A brush in a 12 V pool-vacuum motor needs a guide that also feeds it 23 A. The guide sits on a flat insulating plate. Distances are from the motor's axis, along the brush, and from the plate's face.

- Commutator: 24 mm diameter. Its 28 mm risers begin 19 mm from the plate.
- Brush: 8 mm wide, 16 mm high off the plate, 14 mm long when new, with 0.8 mm chamfers on the four edges that run along its length; it wears by 5 mm and must slide freely.
- Its 2.2 mm braid leaves the face away from the plate, 3 mm from the back end, and moves with it. Its other end is welded to the guide, 28 mm from the axis and 12 mm to the side away from the supply wire.
- Spring: 7.4 mm diameter behind the brush, pressing 4 N against a seat at 33 mm.
- Two 2.5 mm rivets at 21.5 mm, 9 mm to each side.
- The supply wire ends in a push-on receptacle for a 6.3 x 0.8 mm tab.
- Everything stays within a radius of 36 mm.
- 6,000 a year.

One piece of sheet can guide the brush, seat the spring and carry the current. The 0.8 mm tab sets the thickness, and brass C260 conducts, forms and takes a weld or crimp well. At 6,000 a year it is blanked in a die and then formed.

The sheet folds into a channel, 8.2 mm wide and 16.2 mm high inside, that stands on two riveted feet; the plate closes its fourth side. It runs from 13 mm, 1 mm off the commutator, to 31 mm. After 5 mm of wear, 8 mm of brush is still guided.

A slot 3 mm wide in the roof is open at the commutator's end. The brush slides in with its braid attached, and the braid can follow the wear.

A 6.3 mm strip of the roof bends down behind as the spring's seat. The spring pushes 8.5 mm below the roof, so the strip sees 4 × 8.5 / 0.67 = 51 MPa. One foot runs on and turns up as the tab.

CAD program (CadQuery, mm):

```python
"""Brush holder. A channel with two feet, a back for the spring, a slot in its roof for the pigtail, and a tab for the lead."""

import cadquery as cq

BRUSH = (8, 16, 14)
HOLDER_T, HOLDER_X, HOLDER_BACK, HOLDER_FOOT, HOLDER_PLAY = 0.8, (13, 31), 33, 13.5, 0.2
RIVET_HOLE = 2.6
RIVET_AT = (21.5, 9)
TAG_W = 6.3
TAG_Y = 16.5
TAG_H = 10.5
PIGTAIL_SLOT = (3, 25)


def bent(points, plane, width):
    """A strip of the brush holder's sheet along the middle line through points, in that plane."""
    path = [cq.Vector(*p) for p in points]
    ways = [(b - a).normalized() for a, b in zip(path, path[1:])]
    normals = [cq.Vector(-w.y, w.x, 0) for w in ways]
    # square bends: the sheet's corners lie half a thickness off both legs
    offsets = [normals[0]] + [a + b for a, b in zip(normals, normals[1:])] + [normals[-1]]
    left = [p + o * (HOLDER_T / 2) for p, o in zip(path, offsets)]
    right = [p - o * (HOLDER_T / 2) for p, o in zip(path, offsets)]
    strip = (
        cq.Workplane(plane)
        .workplane(offset=-width / 2)
        .polyline(left + right[::-1])
        .close()
        .extrude(width)
    )
    for p, a, b in zip(path[1:], ways, ways[1:]):
        inward = (b - a) * (HOLDER_T / 2)
        for corner, radius in ((p + inward, HOLDER_T), (p - inward, 2 * HOLDER_T)):
            place = plane.toWorldCoords(corner).toTuple()
            strip = strip.edges(cq.selectors.NearestToPointSelector(place)).fillet(radius)
    return strip


t, (x0, x1) = HOLDER_T / 2, HOLDER_X
side, roof = (BRUSH[0] + HOLDER_PLAY) / 2 + t, BRUSH[1] + HOLDER_PLAY + t

channel = bent(
    [(-HOLDER_FOOT, t), (-side, t), (-side, roof), (side, roof), (side, t), (HOLDER_FOOT, t)],
    cq.Plane.named("YZ", origin=((x0 + x1) / 2, 0, 0)),
    x1 - x0,
)
back = bent(
    [(x1, roof), (HOLDER_BACK + t, roof), (HOLDER_BACK + t, 1)],
    cq.Plane.named("XZ"),
    TAG_W,
)
tab = bent(
    [(HOLDER_FOOT, t), (TAG_Y, t), (TAG_Y, TAG_H)],
    cq.Plane.named("YZ", origin=(RIVET_AT[0], 0, 0)),
    TAG_W,
)
rivet_holes = (
    cq.Workplane("XY")
    .pushPoints([(RIVET_AT[0], RIVET_AT[1]), (RIVET_AT[0], -RIVET_AT[1])])
    .circle(RIVET_HOLE / 2)
    .extrude(2 * HOLDER_T, both=True)
)
pigtail_slot = cq.Workplane("XY", origin=(0, 0, roof)).box(
    2 * PIGTAIL_SLOT[1], PIGTAIL_SLOT[0], 2 * HOLDER_T
)

result = channel.union(back).union(tab).cut(rivet_holes).cut(pigtail_slot)
```
